We need the front housing of a robot wrist. It holds the last gear unit and closes a gear room behind it. Datum: tool axis x, forward from the tilt axis.

Rear joint: face x = 149, M8 threads at (y, z) = (−103, ±55), (±55, ±103), (104, ±84), (160, ±54), and 12 mm dowels at (−82, ±82). The gears behind it reach y = 188. Gear unit: face x = 170, 168 pilot, 204 flange, 12 M8 on 186. A 180 × 210 × 15 shaft seal goes in front of it, and the tool flange turns at x = 214. An M8 × 1 read head points at the axis from −y at x = 192. A cable bracket sits on the −y side, on two M5 screws at x = 163, z = ±13. The gear room is filled from the front by an M10 × 1 port at y = 180, z = 0, and vents through the housing behind. Drilled zero marks: for tilt on the −y side at z = 27, for the tool flange on top at y = 0.

Fully tilted, the front edge passes a fixed flange: at x = 213 keep within 114.5 mm above and below the axis. It carries 270 kg at x = 535, and 2.5 kN·m of peak torque. Weight counts. Coolant. 300 a year.

All the seats share one axis and the outline is made of flats, so I mill it from a 70 mm block, faced to 64 mm, from the front and the rear, with a few holes from the sides. 7075-T6 is light and strong enough for threads and thin walls.

The rear 23 mm is a plate that covers the gear room to y = 200. In front of it stands an octagon round the gear unit, with top and bottom flats 114 mm from the axis. That clears the fixed flange and leaves 9 mm of wall round the 210 mm seal bore.

Six of the ten M8 heads sit in 18 mm scallops close to that bore. There only 2.8 mm of wall remains, and 1.8 at the bore's chamfered mouth, so the seal must be pressed in square. At peak torque each screw sees about 2,500 / 0.117 / 10 = 2.1 kN.

One dowel has a reamed hole. The other has a slot that points at it, since holes 164 mm apart won't match exactly.

CAD program (CadQuery, mm):

```python
"""Output housing. Here x runs backward: the brief's x = 149 is x = -149; y and z are the brief's, and the near side is -y.
J5 is the tilt axis, and the J4 flange is the fixed flange that the front edge passes."""

import cadquery as cq

LEAD_IN = 1
SNUG = 0.02
SLOT_PLAY = 2  # the slot for the second of two dowels is so much longer than it is wide


def both(half):
    """An outline from its half on the +y side."""
    return [*half, *((x, -y) for x, y in reversed(half))]


TILT_MARK_Z = 27
SIDE_SHAFT_Y = 160
HAND_JOINT_X, HAND_STEP_X, TWIST_HEAD_X, HAND_FRONT_X = -149, -172, -192, -213
CASE_SEAT_X = -170
HAND_OUTLINE = both([(-116, 62), (-62, 116), (62, 116), (150, 80), (200, 34)])
HAND_OCTAGON = both([(-116, 48), (-50, 114), (50, 114), (116, 48)])  # its top and bottom clear the J4 flange and its bolts while J5 lies on a stop
HAND_SCREWS = both([(-103, 55), (-55, 103), (55, 103), (104, 84), (160, 54)])
HAND_PINS = [(-82, 82), (-82, -82)]
HAND_SEAT = [(210, 15), (205, CASE_SEAT_X - HAND_FRONT_X), (168, 65)]  # a stepped bore: (diameter, depth) from the mouth inward
HAND_BRACKET_SCREWS = [(-3, -13), (-3, 13)]
SCALLOP_D = 18
PIN_D, PIN_DEPTH = 12, 11


def prism(x, points, height, radius):
    """An outline raised from its plane."""
    return cq.Workplane("YZ", origin=(x, 0, 0)).polyline(points).close().extrude(height).edges("|X").fillet(radius)


def seat_section(steps):
    section, top = [(0, 0)], 0
    for d, depth in steps:
        section += [(top, d / 2 + LEAD_IN), (top + LEAD_IN, d / 2), (depth, d / 2)]
        top = depth
    return [*section, (top, 0)]


def tapped(at, d, depth, pitch):
    """Threads at the points, with the drill's run-out below them."""
    thread = at.circle(d / 2).extrude(-depth)
    return thread.union(at.circle((d - pitch) / 2).extrude(-depth - 3 * pitch))


def zero_mark(plane, at, inward):
    """The marks on two neighbouring links line up at their axis's zero, and so tell the motor's turn when it is mastered"""
    section = [(0, 0), (1.5, 0), (1.5, 2 * inward), (0, 2.9 * inward)]
    return cq.Workplane(plane, origin=at).polyline(section).close().revolve(360, (0, 0), (0, 1))


# front octagon, scalloped for the screw heads, on the joint plate
front = prism(HAND_STEP_X, HAND_OCTAGON, HAND_FRONT_X - HAND_STEP_X, 10)
scallops = (
    cq.Workplane("YZ", origin=(HAND_STEP_X, 0, 0))
    .pushPoints(HAND_SCREWS)
    .circle(SCALLOP_D / 2)
    .extrude(HAND_FRONT_X - HAND_STEP_X)
)
plate = prism(HAND_STEP_X, HAND_OUTLINE, HAND_JOINT_X - HAND_STEP_X, 10)
part = front.cut(scallops).union(plate)

# reducer seat
seat = (
    cq.Workplane("XY", origin=(HAND_FRONT_X, 0, 0))
    .polyline(seat_section(HAND_SEAT))
    .close()
    .revolve(360, (0, 0), (1, 0))
)
part = part.cut(seat)

# case threads
part = part.cut(tapped(cq.Workplane("ZY", origin=(CASE_SEAT_X, 0, 0)).polarArray(186 / 2, 15, 360, 12), 8, 15, 1.25))

# screws
part = part.cut(cq.Workplane("YZ", origin=(HAND_FRONT_X, 0, 0)).pushPoints(HAND_SCREWS).circle(9 / 2).extrude(65))

# read head and bracket threads in the near side
part = part.cut(tapped(cq.Workplane("XZ", origin=(TWIST_HEAD_X, -116, 0)).pushPoints([(0, 0)]), 8, 16, 1))
part = part.cut(tapped(cq.Workplane("XZ", origin=(-160, -116, 0)).pushPoints(HAND_BRACKET_SCREWS), 5, 10, 0.8))

# The gear room is filled here while a port in the housing behind vents
grease = (
    cq.Workplane("YZ", origin=(HAND_STEP_X, SIDE_SHAFT_Y + 20, 0))
    .circle(10 / 2)
    .extrude(HAND_JOINT_X - HAND_STEP_X + 2)
)
part = part.cut(grease)

# zero marks of the tilt and the twist
part = part.cut(zero_mark("XY", (HAND_JOINT_X - 6, HAND_OUTLINE[0][0], TILT_MARK_Z), 1))
part = part.cut(zero_mark("XZ", (HAND_FRONT_X + 5, 0, HAND_OCTAGON[1][1]), -1))

# Of two dowels, the first locates in a reamed hole; the second only clocks, in a slot that points at the first
drill_d, drill_depth = PIN_D - 0.15, PIN_DEPTH + 0.6
reamed = (
    cq.Workplane("XY", origin=(HAND_JOINT_X, *HAND_PINS[0]))
    .polyline([
        (0, 0),
        (0, PIN_D / 2),
        (-PIN_DEPTH, PIN_D / 2),
        (-PIN_DEPTH, drill_d / 2),
        (-drill_depth, drill_d / 2),
        (-drill_depth - 0.3 * drill_d, 0),
    ])
    .close()
    .revolve(360, (0, 0), (1, 0))
)
width = PIN_D + SNUG
slot = (
    cq.Workplane("YZ", origin=(HAND_JOINT_X, *HAND_PINS[1]))
    .slot2D(width + SLOT_PLAY, width, 90)
    .extrude(-PIN_DEPTH)
)
part = part.cut(reamed).cut(slot)

result = part
```
